This shaft carries the crank, load brake and pinion of a hand winch. Positions run from the crank-side wall's inner face, positive inward, in mm.

- Bushes: bore 22 from −7.5 to 1.5; bore 15 from 110 to 123.5.
- Crank arm and clip: −23 to −15.5, holes 17.2 round with flats 10.2 apart, held by an M12 lock nut.
- Circlip DIN 471 22 × 1.2 outside the first bush.
- Brake plate: 2 to 7, hole 19.2 square with corners rounded to 22.1. It pushes toward the crank with 4.3 kN.
- Ratchet wheel: bore 19.1, 8.5 to 10.5.
- Pinion: plain bore 19, 12.3 to 27.3; then thread Tr18, lead 10, five starts, to 42.3. It travels 0.5.
- Stop collar: bore 15, 43.3 to 83.3, with a 4 mm cross pin at 77.3.
- Loads: 65 Nm at the crank; 3.5 kN sideways at 21; up to 1 kN at the far bush.
- Outdoors; 30,000 a year.

All brake parts slide on from the far end, so the diameters fall that way: 21.9 mm at the first bush, 18.9 under wheel and pinion, 18 on the thread and 14.9 to the end. I turn it from 42CrMo4 bar at 30 HRC, mill the flats and zinc plate it.

The brake plate sits on four flats 19.1 mm apart. Where they end, the full round leaves a shoulder of about 40 mm², which takes 4.3 kN at 106 MPa. The thrust thus stays within the shaft.

The thread needs a run-out beside the pinion's teeth, where bending is high. I make it a 6 mm relief with 1.5 mm corner radii and a 15.3 mm floor. At worst it bends to 1 kN × 91 mm / 352 mm³ = 260 MPa, and the 4.3 kN pull adds 23 MPa, in all a little over a third of yield.

Two flats 10 mm apart drive the crank, and their end is the shoulder that the nut clamps against. They run on through the M12 thread, so the nut grips only the round parts between them. The pin hole is drilled at assembly, through the collar.

CAD program (CadQuery, mm):

```python
"""Pinion shaft. Its axis is z, positive inward; z = 0 lies midway between the walls, at 56.5 in the brief's positions."""

from math import radians, tan
import cadquery as cq

WIDTH = 120
SHEET = 3.5
WALL_X = WIDTH / 2 - SHEET
SHAFT_D, JOURNAL_D, PLAY = 15, 22, 0.1
SEAT_D, FLATS, SQUARE = 19, 10, 19.1
END_PLAY = 0.5  # of the near bush between backing plate and circlip, whose sizes stray by 0.35 in all
NEAR_BUSH = dict(bore=JOURNAL_D, seat=26, flange=28, flange_t=1.5, length=7.5)
FAR_BUSH = dict(bore=SHAFT_D, seat=24, flange=27, flange_t=3, length=10.5)
SHAFT_CLIP = dict(groove=21, t=1.2, wide=2.8, lug=4.2, lug_w=4, gap=3.6, hole=2)  # DIN 471 22 x 1.2
PLATE_T = 5
DISC_T = 1.5
WEB_T = 2
THREAD_D, LEAD, STARTS, THREAD_DEPTH, THREAD_TIP = 18, 10, 5, 1.25, 0.65  # Tr18 x 10 (P2), right hand: too steep to lock itself
WASHER_T = 2.3
PINION_T = 10
PINION_L = 32
RELIEF_L = 6
RELIEF_R = 1.5
RELEASE, DOG_H = 0.5, 4  # after this travel, dogs on pinion and collar meet side to side, with their ends still free
PIN_D = 4
PIN_AT = 34
PLATE_X = -WALL_X + NEAR_BUSH["flange_t"] + END_PLAY
WEB_X = PLATE_X + PLATE_T + DISC_T
WASHER_X = WEB_X + WEB_T + DISC_T
PINION_X = WASHER_X + WASHER_T
RELIEF_X = PINION_X + PINION_T
THREAD_X = (RELIEF_X + RELIEF_L, PINION_X + PINION_L - DOG_H)
COLLAR_X = THREAD_X[1] + 2 * RELEASE
PIN_X = COLLAR_X + PIN_AT
CLIP_X = -WALL_X - NEAR_BUSH["length"] - 0.05 - SHAFT_CLIP["t"]
CRANK_END, FAR_END = -94, WALL_X + FAR_BUSH["length"] - 0.5
CRANK_X = -72
ARM_W = 21
ARM_T = 5
SADDLE = dict(length=33, inside=ARM_W + 0.2, depth=7.5, t=2.5, r=2)
ARM_X = CRANK_X - SADDLE["t"]
CRANK_THREAD = 12
CRANK_SEAT = 17
NUT_X, JOURNAL_X, SEAT_X = ARM_X - ARM_T + 0.4, CLIP_X - 1.6, PLATE_X + PLATE_T - 0.2
NARROW_D, PILOT_D, WIDE_D = SHAFT_D - PLAY, SEAT_D - PLAY, JOURNAL_D - PLAY
THREAD_END = (THREAD_D - NARROW_D) / 2
CRANK_SIDE = [(CRANK_THREAD - 2.4, CRANK_END), (CRANK_THREAD, CRANK_END + 1.2), (CRANK_THREAD, NUT_X), (CRANK_SEAT, NUT_X),
              (CRANK_SEAT, JOURNAL_X), (WIDE_D - 0.6, JOURNAL_X), (WIDE_D, JOURNAL_X + 0.3)]
FAR_SIDE = [(NARROW_D - 2, FAR_END), (NARROW_D, FAR_END - 1), (NARROW_D, THREAD_X[1]), (THREAD_D, THREAD_X[1] - THREAD_END),
            (THREAD_D, RELIEF_X + 2), (PILOT_D, RELIEF_X + 1), (PILOT_D, SEAT_X), (WIDE_D, SEAT_X)]
NUT_RELIEF = (CRANK_THREAD - 2.6, NUT_X - 2.7, NUT_X)
BRAKE_RELIEF = (THREAD_D - 2 * THREAD_DEPTH - 0.2, RELIEF_X, THREAD_X[0])  # with round corners
CLIP_GROOVE = (SHAFT_CLIP["groove"], CLIP_X - 0.05, CLIP_X + SHAFT_CLIP["t"] + 0.05)


def turned(*outline):
    """A solid of revolution about z from (diameter, z) points."""
    return cq.Workplane("XZ").polyline([(d / 2, z) for d, z in outline]).close().revolve()


def thread_grooves(root_r, start, end):
    """The grooves of the brake thread from z = start to end; they open outward."""
    top, spread = root_r + THREAD_DEPTH + 0.1, THREAD_TIP / 2 + (THREAD_DEPTH + 0.1) * tan(radians(15))
    groove = (
        cq.Workplane("XZ")
        .polyline([(root_r, -THREAD_TIP / 2), (top, -spread), (top, spread), (root_r, THREAD_TIP / 2)])
        .close()
        .sweep(cq.Wire.makeHelix(LEAD, LEAD, root_r), isFrenet=True)
    )
    return [groove.rotate((0, 0, 0), (0, 0, 1), 360 * s / STARTS).translate((0, 0, start - LEAD / 4 + LEAD * k))
            for k in range(int((end - start) / LEAD + 1.4)) for s in range(STARTS)]


shaft = turned((0, CRANK_END), *CRANK_SIDE, *FAR_SIDE[::-1], (0, FAR_END))

floor, start, end = BRAKE_RELIEF
relief = (
    cq.Sketch()
    .push([(floor / 2 + RELIEF_L, (start + end) / 2)])
    .rect(2 * RELIEF_L, RELIEF_L)
    .reset()
    .vertices()
    .fillet(RELIEF_R)
)
shaft = shaft.cut(cq.Workplane("XZ").placeSketch(relief).revolve())

for groove in thread_grooves(THREAD_D / 2 - THREAD_DEPTH, *THREAD_X):
    shaft = shaft.cut(groove)

for floor, start, end in (NUT_RELIEF, CLIP_GROOVE):
    shaft = shaft.cut(cq.Workplane("XY", origin=(0, 0, start)).circle(JOURNAL_D / 2).circle(floor / 2).extrude(end - start))

for (start, end), wide, high in (((CRANK_END, CRANK_X), JOURNAL_D, FLATS), ((PLATE_X, PLATE_X + PLATE_T), SQUARE, SQUARE)):
    shaft = shaft.cut(cq.Workplane("XY", origin=(0, 0, start)).circle(JOURNAL_D).rect(wide, high).extrude(end - start))

shaft = shaft.cut(cq.Workplane("YZ", origin=(0, 0, PIN_X)).circle(PIN_D / 2).extrude(JOURNAL_D, both=True))

result = shaft
```
